A seated user parks or frees the load of a leg press by turning a steel rod beside his hip. He needs a handle on that rod.

The rod is Ø25 and slopes with the machine. The handle is welded to it at one point, which is the datum. The hand holds a straight bar parallel to the rod, 136 mm above its axis, on the downhill side of the datum. The bar takes a 158 mm rubber grip with a 24.2 mm bore, stretched on, and a 25 mm long push-on cap for a 25 mm end.

Turning takes less than 50 N, but users will lean on the handle as they stand up: allow 700 N straight toward the rod, at the grip's middle. Hands are sweaty and the room is damp. There is one on each side, so 3,000 a year.

Leaning sets the strength, not turning. Grip and cap both want a Ø25 bar, and a tube with a 2.5 mm wall has a modulus of 906 mm³. The grip's middle lies 134 mm downhill of the root: 700 × 134 / 906 = 104 MPa, well inside S235.

One tube with one bend makes the whole handle. The leg leans 6° uphill, so the bend is 96° to bring the grip parallel to the rod. Its 60 mm radius is 2.4 times the tube's diameter, which bends without wrinkling.

The straight after the bend is 183 mm long and holds the grip and cap end to end. The root is coped to the rod's 25 mm diameter, so the weld has a close joint all round.

The model, in CadQuery:

```python
"""Seat handle.

The origin is on the leg's centre line, 5 mm from the rod's axis.
x runs up the leg, which leans 6 degrees uphill from square to the rod; y points downhill.
"""

from math import cos, radians, sin
import cadquery as cq

PIPE, PIPE_WALL = 25, 2.5  # the handle's tube; the rod is 25 too
COPE = 5  # a coped tube ends this far from the axis that it meets
LEAN = 6
HANDLE_N = 136
HANDLE_R = 60
LEG_UP = (HANDLE_N - HANDLE_R * (1 + sin(radians(LEAN)))) / cos(radians(LEAN)) - COPE
GRIP = 183
BEND = radians(90 + LEAN)

# A centre line that starts along x and bends toward y.
path = (
    cq.Workplane("XY")
    .lineTo(LEG_UP, 0)
    .tangentArcPoint((HANDLE_R * sin(BEND), HANDLE_R * (1 - cos(BEND))))
    .line(GRIP * cos(BEND), GRIP * sin(BEND))
)

handle = cq.Workplane("YZ").circle(PIPE / 2).circle(PIPE / 2 - PIPE_WALL).sweep(path)

# The lower end is coped to the rod, from which the leg leans 6 degrees off square.
cope_plane = cq.Plane(
    origin=(-COPE, 0, 0),
    xDir=(0, 0, 1),
    normal=(-sin(radians(LEAN)), cos(radians(LEAN)), 0),
)
cope = cq.Workplane(cope_plane).circle(PIPE / 2).extrude(2 * PIPE, both=True)

result = handle.cut(cope)
```
